We need the plate that carries a drone's motor and closes the top of the pod at the end of its arm. Datum: the rotor axis, with the arm arriving from -x.

- Motor, on top: flat base 44 mm across, four M3 threads 4.5 mm deep on a 25 mm circle, on the x and y axes. Its leads come down through an 8 mm hole at (11.5, 11.5). The shaft ends 2 mm below the base and carries a spinning clip 7 mm across.
- Pod, underneath: a ring 64 mm across, with bosses for 2.9 mm screws at (17.5, ±25.0) and (-20.2, ±20.2). The arm's socket, 30 mm wide, stands up through the plate's level and ends at x = -25.

Thrust is 25 N upward, torque 0.5 N m. The plate comes off whenever the wiring is repaired. Outdoor use; 6,000 a year.

Everything this plate joins is flat, so it is routed from phenolic laminate, which also insulates under the motor leads.

It is 1.5 mm thick. Thrust puts 6 N on each motor screw, whose circle lies up to 18 mm inside the pod screws. On a strip about 20 mm wide that is 110 N mm / 7.5 mm³ = 15 MPa. An M3 x 6 screw from below then fills the motor's 4.5 mm thread exactly.

The outline follows the 64 mm ring and runs out into two lugs round the outer screws. A notch 31 mm wide, ending at x = -24, clears the arm's socket by 0.5 mm on each side and 1 mm at its end.

The centre hole is 9 mm, 1 mm clear round the spinning clip. The lead hole is 11 mm, so the wires touch the motor's edge and not the laminate. All eight screw holes are 3.4 mm.

The model, in CadQuery:

```python
"""Motor plate."""

from math import acos, cos, degrees, radians, sin
import cadquery as cq

M3_HOLE = 3.4
CLIPS = {4: (3.2, 7, 0.6, 0.7), 6: (5, 11, 0.7, 0.8)}  # DIN 6799, by shaft: groove, outside, thickness, width of the groove
FITTING_D = 30
SOCKET_END = -25
POD_D = 64
POD_SCREW_R = 28.5
POD_LUG_AT, POD_LUG_R, POD_LUG_ANGLE = 30.5, 4.5, 55
MOTOR_PLATE_T = 1.5
MOTOR_PCD = 25
LEAD_HOLE, LEAD_AT = 8, (11.5, 11.5)
SHAFT_D = 4


def polar(radius, angle, center=(0, 0)):
    return center[0] + radius * cos(radians(angle)), center[1] + radius * sin(radians(angle))


def ring_of(radius, count, start=0):
    return [polar(radius, start + 360 * k / count) for k in range(count)]


POD_LUGS = [polar(POD_LUG_AT, s * POD_LUG_ANGLE) for s in (-1, 1)]
POD_SCREWS = POD_LUGS + [polar(POD_SCREW_R, angle) for angle in (135, -135)]
MOTOR_SCREWS = ring_of(MOTOR_PCD / 2, 4)


def pod_outline():
    """A circle whose rim runs out tangentially to the two screw lugs."""
    r = POD_D / 2
    flank = degrees(acos((r - POD_LUG_R) / POD_LUG_AT))
    low, high = POD_LUGS
    start = polar(r, -POD_LUG_ANGLE - flank)
    return (
        cq.Workplane("XY")
        .moveTo(*start)
        .lineTo(*polar(POD_LUG_R, -POD_LUG_ANGLE - flank, low))
        .threePointArc(polar(POD_LUG_R, -POD_LUG_ANGLE, low), polar(POD_LUG_R, -POD_LUG_ANGLE + flank, low))
        .lineTo(*polar(r, -POD_LUG_ANGLE + flank))
        .threePointArc((r, 0), polar(r, POD_LUG_ANGLE - flank))
        .lineTo(*polar(POD_LUG_R, POD_LUG_ANGLE - flank, high))
        .threePointArc(polar(POD_LUG_R, POD_LUG_ANGLE, high), polar(POD_LUG_R, POD_LUG_ANGLE + flank, high))
        .lineTo(*polar(r, POD_LUG_ANGLE + flank))
        .threePointArc((-r, 0), start)
        .close()
    )


notch = FITTING_D / 2 + 0.5
socket = (
    cq.Workplane("XY")
    .box(SOCKET_END + 1 + POD_D, 2 * notch, MOTOR_PLATE_T, centered=(False, True, False))
    .translate((-POD_D, 0, 0))
    .edges("|Z and >X")
    .fillet(2)
)

plate = (
    pod_outline()
    .extrude(MOTOR_PLATE_T)
    .cut(socket)
    .faces(">Z")
    .workplane(origin=(0, 0, 0))
    .pushPoints(POD_SCREWS + MOTOR_SCREWS)
    .hole(M3_HOLE)
    .pushPoints([(0, 0)])
    .hole(CLIPS[SHAFT_D][1] + 2)
    .pushPoints([LEAD_AT])
    .hole(LEAD_HOLE + 3)
)

result = plate
```
